Everything in a wall-hung oil pump hangs from this part. The pump weighs 7.5 kg filled, centred 81 mm from the wall. Positions are in mm from the tank's centre, x right, y back; the wall at y 83.

- Wall: two M6 bolts 250 apart, spacing up to 3 out.
- Tank, to be covered: rim 270.4 x 146.4, M5 screws at x = 0 and ±127, y = ±67.
- Motor above, pump below, at (46, 28): four M4 screws on a 60 square. The motor's 47.45 spigot passes through and centres the pump.
- Filler neck (97, -38): 37 skirt, four 2.5 lugs centred on its edge.
- M8 outlet union (110, 43); 2 mm aiming pin (105.4, 47.6).
- M8 float switch (-94, -35); M4 earth stud (-94, -10).
- Control box: M4 screws from above, x -68.5 and -20.5, y -25.5 and 18.5.

Room: 310 wide, 190 deep. Coolant splashes. 4,000 a year.

One part has to hang 74 N from two loosely spaced bolts and hold motor, pump and tank. I laser cut it from 2.5 mm S355 sheet, bend the rear edge up 38 mm as a wall flange, and paint it against coolant.

The bend sees 74 N x 81 mm = 6.0 N m. If only 40 mm beside each bolt works, the section modulus is 80 x 2.5² / 6 = 83 mm3. The stress is then 72 MPa, against 355 MPa yield.

Slots of 19 x 7 mm let each M6 bolt sit 6.5 mm either way. At 276 x 162 mm, the plate covers the tank's rim on all sides.

The motor opening is 48.5 mm, about 0.5 mm clear of the spigot, so the pump centres on the motor, not the sheet. Notches in the filler hole take the neck's lugs and stop it turning. Four 5.4 mm holes take clinch nuts, so the control box screws down from above.

CAD program (OpenSCAD, mm):

```openscad
// Cover plate.

$fn = 96;

M4_CLEAR = 4.5;
M5_CLEAR = 5.8;
PLATE_L = 276;
PLATE_T = 2.5;
PLATE_R = 5;
PLATE_FRONT = -79;
PLATE_BACK = 83;
FLANGE_H = 38;
BEND_R = 2.5;
// for two M6 wall bolts
SLOT_PITCH = 250;
SLOT_L = 19;
SLOT_W = 7;
SLOT_H = 29.5;
CLINCH_SHANK = 5.4;
TANK_SCREWS = [for (y = [-67, 67], x = [-127, 0, 127]) [x, y]];
FILLER = [97, -38];
NECK_SKIRT = 37;
NECK_LUG_D = 2.5;
BOX = [-54.5, -3.5];
BOX_SCREWS = [for (x = [-14, 34], y = [-22, 22]) [x, y]];
EARTH = [-94, -10];
FLOAT_AT = [-94, -35];
STEM_D = 8;
MOTOR = [46, 28];
MOTOR_SCREW_PITCH = 60;
COLUMN_REGISTER = 47.5;
PIN_D = 2;
PIN_PLAY = 0.1;
TEE = [110, 43];
TEE_PIN = [-4.6, 4.6];
UNION_D = 8;

eps = 0.01;
wall = PLATE_BACK - PLATE_T;
top = PLATE_T + FLANGE_H;

function toward(angle, length) = length * [cos(angle), sin(angle)];

function square_points(pitch, centre = [0, 0]) =
    [for (a = [-1, 1], b = [-1, 1]) centre + [a, b] * pitch / 2];

function arc(centre, r, from, to, steps = 24) =
    [for (i = [0 : steps]) centre + toward(from + (to - from) * i / steps, r)];

// each hole is [place, diameter]
PLATE_HOLES = [
    for (p = TANK_SCREWS) [p, M5_CLEAR],
    for (p = square_points(MOTOR_SCREW_PITCH, MOTOR)) [p, M4_CLEAR],
    [MOTOR, COLUMN_REGISTER + 1],
    [FILLER, NECK_SKIRT + 0.5],
    [TEE, UNION_D + 0.5],
    [FLOAT_AT, STEM_D + 0.5]
];
CLINCH_NUTS = [for (p = BOX_SCREWS) BOX + p];
TEE_PIN_AT = TEE + TEE_PIN;
DRILLED_HOLES = [
    for (p = CLINCH_NUTS) [p, CLINCH_SHANK],
    [EARTH, 4],
    [TEE_PIN_AT, PIN_D + 2 * PIN_PLAY]
];
NECK_LUGS = [for (k = [0 : 3]) toward(90 * k, NECK_SKIRT / 2)];
NECK_NOTCHES = [for (p = NECK_LUGS) [FILLER + p, NECK_LUG_D + 0.1]];

module section() {
    bend = [wall - BEND_R, PLATE_T + BEND_R];
    polygon(concat(
        [[PLATE_FRONT, 0]],
        arc(bend, BEND_R + PLATE_T, -90, 0),
        [[PLATE_BACK, top], [wall, top]],
        arc(bend, BEND_R, 0, -90),
        [[PLATE_FRONT, PLATE_T]]
    ));
}

// waste outside a rounded corner, from the centre of its arc
module corner_waste() {
    translate([0, 0, -eps])
        linear_extrude(PLATE_T + 2 * eps)
            difference() {
                square(PLATE_R + eps);
                circle(PLATE_R);
            }
}

module slot() {
    translate([0, 0, -eps])
        linear_extrude(PLATE_T + 2 * eps)
            hull()
                for (side = [-1, 1])
                    translate([side * (SLOT_L - SLOT_W) / 2, 0])
                        circle(d = SLOT_W);
}

difference() {
    rotate([90, 0, 90])
        linear_extrude(PLATE_L, center = true)
            section();

    for (side = [0, 1])
        mirror([side, 0, 0]) {
            translate([PLATE_L / 2 - PLATE_R, PLATE_FRONT + PLATE_R, 0])
                rotate(-90)
                    corner_waste();
            translate([PLATE_L / 2 - PLATE_R, PLATE_BACK, top - PLATE_R])
                rotate([90, 0, 0])
                    corner_waste();
            translate([SLOT_PITCH / 2, PLATE_BACK, PLATE_T + SLOT_H])
                rotate([90, 0, 0])
                    slot();
        }

    translate([0, 0, -eps])
        linear_extrude(PLATE_T + 2 * eps)
            for (hole = concat(PLATE_HOLES, DRILLED_HOLES, NECK_NOTCHES))
                translate(hole[0])
                    circle(d = hole[1]);
}
```
